Pipette tips are pushed off by a thin steel sleeve, 8 mm outside, that slides 6 mm up and down. A spring beside it does the pushing. I need the small piece that joins the two.

Datum: the sleeve's axis and its upper end. A steel guide pin, 2.5 mm in diameter, stands parallel to the sleeve, 20.5 mm away, and is fixed in your piece. The spring, 4.2 mm outside, sits round the pin and presses down on your piece with up to 2.5 N. Its seat is level with the sleeve's upper end.

The next sleeve is only 9 mm away on each side, at right angles to the line from sleeve to pin. The sleeve touches a conductive tip that senses liquid, so it must stay insulated from the pin. We build 800 a year.

The force is tiny; room and insulation decide this piece. I mill it from PPS-GF40, which insulates and stays stiff in thin sections.

Between sleeves at 9 mm pitch, a closed ring round an 8 mm tube would have walls of about a quarter of a millimetre. So the arm grips one side only: an 8.1 mm hollow that covers about 127° of the sleeve. It is 8 mm high, which gives some 70 mm² of epoxy joint and keeps the sleeve parallel to the pin.

The arm is 8.6 mm wide at the sleeve and tapers to about 6.5 mm at the pin. There a 2.6 mm hole takes the pin with room for adhesive, and 3 mm of material beyond its centre gives the 4.2 mm spring a full seat. 2.5 N × 20.5 mm is only 51 N mm. The top is one flat face, level with the sleeve's end.

CAD program (build123d, mm):

```python
"""Ejector arm."""

from functools import cache
from build123d import *

UP = (0, 0, 1)
RIGHT = (1, 0, 0)
REAR = (0, 1, 0)
EJECTOR_TUBE = (8, 7.2)
EJECTOR_BORE = 2.6
EJECTOR_ARM_H = 8
EJECTOR_X = 20.5


def facing(point, way):
    """The place at point whose z axis points the given way."""
    z, x = Vector(way).normalized(), Vector(REAR if abs(way[0]) > 0.9 else RIGHT)
    return Location(Plane(point, x_dir=x - z * x.dot(z), z_dir=z))


def drill(d, depth, way, *points, sink=0):
    """Holes from the points of a face that looks the given way; sink: countersunk for that size of ISO 10642 screw."""
    with Locations(*[facing(p, way) for p in points]):
        Cylinder(d / 2, depth, align=(Align.CENTER, Align.CENTER, Align.MAX), mode=Mode.SUBTRACT)
        if sink:
            Cone(d / 2, 1.12 * sink, 1.12 * sink - d / 2, align=(Align.CENTER, Align.CENTER, Align.MAX), mode=Mode.SUBTRACT)


def outline(*corners):
    """A polygon in the open sketch; a third number rounds that corner."""
    with BuildSketch() as sketch:
        with BuildLine():
            Polyline(*[c[:2] for c in corners], close=True)
        make_face()
        for x, y, r in (c for c in corners if len(c) == 3):
            fillet(sketch.vertices().sort_by_distance((x, y, 0))[0], r)
    face = sketch.sketch.face()
    return face if face.normal_at().Z > 0 else -face


def flat(face, z0, z1, mode=Mode.ADD):
    """Extrudes a face drawn in x and y from z0 to z1."""
    extrude(Plane.XY.offset(z0) * face, z1 - z0, dir=UP, mode=mode)


@cache
def make_ejector_arm():
    with BuildPart() as arm:
        flat(outline((1.8, -4.3), (7, -4.3), (EJECTOR_X + 3, -3, 2), (EJECTOR_X + 3, 3, 2), (7, 4.3), (1.8, 4.3)), -EJECTOR_ARM_H, 0)
        drill(EJECTOR_TUBE[0] + 0.1, EJECTOR_ARM_H, UP, (0, 0, 0))
        drill(EJECTOR_BORE, EJECTOR_ARM_H, UP, (EJECTOR_X, 0, 0))
    return arm.part


result = make_ejector_arm()
```
